Four plate nests ride on one removable tray, which users lift out of a pipetting machine to clean and must put back in exactly the same place. Each machine has four trays: 600 a year. Datum: the front locating pin, on the deck's surface.

- Two pins, 6 mm across and 7 high, the upper half tapering to 3 mm, stand 340 apart. The rear one bears only sideways.
- A thumb screw, M4, enters the deck 370 behind the datum. The deck ends at 390.
- Guide rails 9 high stand on both sides, 122 apart.
- Nests, 136 x 94, each on a spring sheet 0.3 thick, are screwed on with M4 screws 35 either side of the centreline, at 20, 117, 214 and 311 behind the datum. They overhang the rails.
- Pressing pipette tips on loads a nest with about 104 N downward.
- Wet wiping; it should be light to lift.

Everything but the holes is constant along the length, so the tray is sawn from its own aluminium extrusion. At 600 a year that is about 245 m of profile. Milled from solid bar, more than half the metal would go to chips.

The section is 120 wide, which leaves 1 mm to each rail, so the rails guide it down and the pins alone locate it. It is 16.5 high and, with the spring sheets, carries the nests 7.8 above the rails. The top and both side walls are 5 mm thick, enough for seven turns of the nests' M4 threads.

A solid rib 14 mm wide runs down the middle. It stands on the deck, props the top against the push of the tips, and gives the pins full-depth bores. These are 6.02 mm with a 0.5 mm lead-in, which with the pins' taper catches a tray up to 2 mm out. Sideways the rails bring it that near; fore and aft nothing does, so the user slides it until it drops on. The thumb screw passes through the same rib. Turned end for end, the tray also drops on to the pins, with its nests 9 mm out, but the screw then finds no thread: a tray that can't be screwed down is the wrong way round. The length is 408 mm.

CAD program (FreeCAD, mm):

```python
"""Carrier."""

import FreeCAD as App
import Part
from FreeCAD import Vector

UP = Vector(0, 0, 1)
DOWN = Vector(0, 0, -1)
CLEAR = {3: 3.4, 4: 4.5, 5: 5.5}
LEAD_IN = 0.5
SLIP = 0.02  # a dowel's second hole is reamed this much over size


def row(pitch, count, middle=0.0):
    return [middle + pitch * (k - (count - 1) / 2) for k in range(count)]


def grid(us, vs):
    return [(u, v) for u in us for v in vs]


def both(half):
    return (-half, half)


COLUMN_PITCH = 140
ROWS = row(97, 4, 315.5)
DECK_RAIL_W = 18
CARRIER_Y, CARRIER_H, CARRIER_WALL, CARRIER_RIB, CARRIER_PLAY, CARRIER_LOCK_Y = (122, 530), 16.5, 5, 14, 1, 520
CARRIER_PIN_YS = (150, 490)
PIN_HEAD = (6, 7)
NEST_SCREW_XS = both(35)


def drilled(part, points, out, d, depth):
    """Holes that go in at the points, against out."""
    return part.cut([Part.makeCylinder(d / 2, depth, Vector(*p), -out) for p in points])


def mouth(part, points, out, d, wide):
    return part.cut([Part.makeCone(wide / 2, d / 2, (wide - d) / 2, Vector(*p), -out) for p in points])


def seat(part, points, out, d, depth):
    """A bore that fits, with its lead-in."""
    part = drilled(part, points, out, d, depth)
    return mouth(part, points, out, d, d + 2 * LEAD_IN)


def make_carrier():
    """Is lowered between two deck rails on to its two pins. z = 0 is the deck's surface; the datum, the front pin, is at x = 0, y = 150, and y runs to the rear."""
    side = (COLUMN_PITCH - DECK_RAIL_W) / 2 - CARRIER_PLAY
    length = CARRIER_Y[1] - CARRIER_Y[0]
    carrier = Part.makeBox(2 * side, length, CARRIER_H, Vector(-side, CARRIER_Y[0], 0))

    # a channel on each side of the middle rib, open below and at both ends
    channel_w = side - CARRIER_WALL - CARRIER_RIB / 2
    carrier = carrier.cut([
        Part.makeBox(channel_w, length, CARRIER_H - CARRIER_WALL, Vector(x, CARRIER_Y[0], 0))
        for x in (-side + CARRIER_WALL, CARRIER_RIB / 2)
    ])

    carrier = drilled(carrier, [(x, y, CARRIER_H) for x, y in grid(NEST_SCREW_XS, ROWS)], UP, 4, CARRIER_WALL)
    carrier = drilled(carrier, [(0, CARRIER_LOCK_Y, CARRIER_H)], UP, CLEAR[4], CARRIER_H)
    carrier = seat(carrier, [(0, y, 0) for y in CARRIER_PIN_YS], DOWN, PIN_HEAD[0] + SLIP, CARRIER_H)
    return carrier


result = make_carrier()
Part.show(result)
```
